A lidar on the nose of a sweeping robot sits partly sunk in a steel cowl. This piece closes the cowl round it. Positions are from the lidar's axis, in the plane of the cowl's upper rim.
- Lidar: 103 mm across. It drops in and lifts out through this piece, and must not touch it when the machine shakes.
- Cowl wall, 2 mm steel: inside it is 238 mm wide and reaches 70 mm ahead, with front corners of 102 mm radius.
- The cowl's back plate crosses 54.8 mm behind the axis.
- Nothing may rise above the wall's rim, or it would cut into the lidar's view.
- Rain, stones, a foot now and then.
- 300 a year.

The piece is a flat lid, laser cut from 2 mm S235 like the wall, and welded inside it. Lying flush with the rim, it adds nothing to the height and stiffens the wall against a kick.

Its outline follows the inside of the wall: 238 mm wide, with the same 102 mm corners. The rear edge stops at 53.5 mm, about 1 mm short of the back plate.

The lidar's hole is 105 mm, which leaves 1 mm all round for shaking and for lifting the lidar out.

That hole nearly reaches the rear edge: 53.5 - 52.5 leaves a bridge of only 1 mm. The laser would burn such a sliver, and it would break at the first knock. So a notch 50 mm wide opens the hole to the rear. Beside the notch the metal is already 7 mm wide and grows from there.

CAD program (build123d, mm):

```python
"""Cowl top."""

import math
from build123d import *

COWL_W = 242
COWL_R = 104
COWL_FRONT = -72
COWL_T = 2
LIDAR_D = 103
CUT = Mode.SUBTRACT


def path(corners, closed=True):
    """A wire through corners (u, v) or (u, v, radius)."""
    spots, count, runs = [Vector(c[0], c[1]) for c in corners], len(corners), []
    for k, (corner, spot) in enumerate(zip(corners, spots)):
        if len(corner) > 2 and corner[2]:
            back, on = (spots[k - 1] - spot).normalized(), (spots[(k + 1) % count] - spot).normalized()
            half = math.acos(back.dot(on)) / 2
            leg, crown = corner[2] / math.tan(half), corner[2] / math.sin(half) - corner[2]
            runs.append([spot + back * leg, spot + (back + on).normalized() * crown, spot + on * leg])
        else:
            runs.append([spot])
    edges = []
    for k, run in enumerate(runs):
        edges += [Edge.make_three_point_arc(*run)] if len(run) == 3 else []
        if (closed or k < count - 1) and (runs[(k + 1) % count][0] - run[-1]).length > 1e-6:
            edges.append(Edge.make_line(run[-1], runs[(k + 1) % count][0]))
    return Wire(edges)


def figure(corners, grow=0):
    """The face inside such a wire, grown all round."""
    wire = path(corners).offset_2d(grow) if grow else path(corners)
    face = Face(wire)
    return face if face.normal_at().Z > 0 else -face


def outline(corners, grow=0, mode=Mode.ADD):
    """Draws that face in the open sketch."""
    add(figure(corners, grow), mode=mode)


def rounds(points, diameter, mode=CUT):
    """Draws round holes in the open sketch."""
    with Locations(*points):
        Circle(diameter / 2, mode=mode)


def rectangle(xs, ys, r=0):
    return [(xs[0], ys[0], r), (xs[1], ys[0], r), (xs[1], ys[1], r), (xs[0], ys[1], r)]


def symmetric(half):
    """An outline from its half on +x."""
    return [*half, *((-c[0], *c[1:]) for c in reversed(half))]


def cowl_sketch(rear):
    outline(symmetric([(COWL_W / 2 - COWL_T, COWL_FRONT + COWL_T, COWL_R - COWL_T), (COWL_W / 2 - COWL_T, rear)]))


with BuildPart() as plate:
    with BuildSketch():
        cowl_sketch(53.5)
        rounds([(0, 0)], LIDAR_D + 2)
        outline(rectangle((-25, 25), (0, 60)), mode=CUT)
    extrude(amount=COWL_T)

result = plate.part
```
